- Carries one phase of a 400 V distribution board from the main breaker to three copper straps.
- Datum: the M8 thread in the breaker's terminal, at its contact face. Distances run away from the breaker.
- The terminal's well is 24 mm wide and ends 10.5 mm behind the thread.
- Straps lie on the bar at 116, 170 and 224 mm, 14.5 mm below the contact face. Each is held by an M5 screw from above.
- Supports 14 mm thick stand at 59, 161 and 263 mm. Their grooves are 20.6 mm wide, with floors made to suit the bar.
- A cover ends at 276 mm.
- The main is rated 250 A; the straps draw at most 3 x 64 = 192 A.
- A 10 kA fault pushes the bar sideways with 1,650 N per metre.
- The next phase is at 35 mm centres; keep 5.5 mm of air.
- Closed, unvented box in a dry room. 1,200 a year.

The main lets 250 A pass, so I size for that and not for the straps' 192 A. Copper flat bar of 20 x 5 mm carries 250 / 100 = 2.5 A/mm², and 250 / 75 = 3.3 beside a strap's screw. It fits the grooves and leaves 15 mm to the next phase.

The strap holes are tapped M5. The middle one's centre is less than 3 mm from a support's face, so a nut wouldn't fit beneath, and 5 mm of copper gives six threads.

One 45 degree crank lowers the bar by 19.5 mm: 14.5 to the straps' seats plus its own thickness. The lower bend ends at 49.6 mm, just before the first support at 52. The nose stops 0.5 mm short of the well's end, and the tail runs 4 mm past the last support.

The fault bends the bar on edge over 102 mm: 1.65 x 102² / 8 = 2,150 N mm, over 328 mm³, is 6.5 MPa.

The part in build123d (millimetres):

```python
"""Phase bar L3."""

from build123d import *

SHEET = 1.5
PLATE = 2
SPACER_H = 12
PAN_Z = SHEET + SPACER_H + PLATE  # its upper face
RISER_H = 27
RISER_Z = PAN_Z + RISER_H
RAIL_H = 7.5
RAIL_Z = RISER_Z + RAIL_H  # front face of the lips
WAYS = 10
POLE = 18
ROW_X = -146
POLE_XS = [ROW_X + POLE * ((WAYS - 1) / 2 - k) for k in range(WAYS)]
CONTACT_Z = 20
MAIN_X = 87
TERMINAL_PITCH = 144
TERMINAL_Z = 24
BAR_W, BAR_T, BAR_R, BAR_EDGE = 20, 5, 7.5, 0.5  # EN 13601 flat bar
BAR_NOSE, BAR_CRANK, BAR_TAIL = 10, 26, 274  # each from the terminal hole
STRAP_T = 1.5
STRAP_RISE = 16.5
BAR_Z = RAIL_Z + CONTACT_Z - STRAP_T - STRAP_RISE  # upper face of the bars
BAR_X = MAIN_X - TERMINAL_PITCH / 2
BAR_DROP = RISER_Z + TERMINAL_Z + BAR_T - BAR_Z
CLEARANCE = {3: 3.4, 4: 4.5, 5: 5.5, 6: 6.6, 8: 9}


def phase_bar_line():
    high, low = BAR_T / 2, BAR_T / 2 - BAR_DROP
    return [(-BAR_TAIL, low), (-BAR_CRANK - BAR_DROP, low), (-BAR_CRANK, high), (BAR_NOSE, high)]


def bar_holes(phase):
    return [(x - BAR_X, 0) for x in POLE_XS[phase::3]]


phase = 2

line = phase_bar_line()
with BuildPart() as bar:
    with BuildLine(Plane.XZ):
        FilletPolyline(*line, radius=BAR_R + BAR_T / 2)
    with BuildSketch(Plane.YZ.offset(-BAR_TAIL)):
        with Locations((0, line[0][1])):
            RectangleRounded(BAR_W, BAR_T, BAR_EDGE)
    sweep()
    Hole(CLEARANCE[8] / 2)
    with Locations(bar_holes(phase)):
        Hole(5 / 2)

result = bar.part
```
